- Sits on the hanging rope of a spring balancer, between the ferrule of the rope's eye and a rubber buffer. It spreads the ferrule's push over the rubber when the rope is drawn right up.
- Datum: the buffer's lower face; heights run downward, in mm.
- Buffer: 35 across with edges rounded by 3, and a 14 mm hole in this face.
- Ferrule: 12 across, 14 long, edge broken by 0.5. It should be covered, as it hangs near the fitter's hands.
- Below the ferrule the rope spreads into its eye.
- Rope: 4 mm. Its other end has a swaged stop, 8 across, over which the part is slid on.
- Push: up to 152 N with no tool on the rope, and a blow if an empty rope is let go.
- The balancer is near its weight limit.
- Indoors, with oil mist; 20,000 a year.

A 12 mm ferrule would simply slip into the buffer's 14 mm hole. The collar puts a wide, flat face between them.

That face is 27 across with 0.5 chamfers. It bears on the rubber between diameters 14 and 26, or 377 mm², so the push is 152 / 377 = 0.4 MPa. The ferrule itself bears on a web 4 thick, on the ring between its 11 mm flat and the 8.5 hole: 152 / 38 mm² = 4 MPa. Both are low.

The 8.5 hole lets the 8 mm stop through, so the collar can be moved to a new rope.

Under the web a 14 mm bore, 16 deep, takes the whole ferrule and ends 2 below it. The fitter's hand then meets a smooth cylinder. The total length is 20.

I turn it from 6061-T6 bar. All its faces are round about one axis, and the bar needs no mould. It weighs about 24 g; steel would be near 70 g and the loads do not ask for it.

The model, in CadQuery:

```python
"""Collar."""

import cadquery as cq

STOP_D = 8
COLLAR_OD = 27
COLLAR_L = 20
ROPE_HOLE = STOP_D + 0.5  # buffer and collar slide over the rope's stop
FERRULE_ROOM = 14
COLLAR_WEB = 4

result = (
    cq.Workplane("XY")
    .circle(COLLAR_OD / 2)
    .extrude(-COLLAR_L)
    .faces("<Z or >Z")
    .edges()
    .chamfer(0.5)
    .cut(cq.Workplane("XY").circle(ROPE_HOLE / 2).extrude(-COLLAR_L))
    .cut(cq.Workplane("XY", origin=(0, 0, -COLLAR_L)).circle(FERRULE_ROOM / 2).extrude(COLLAR_L - COLLAR_WEB))
)
```
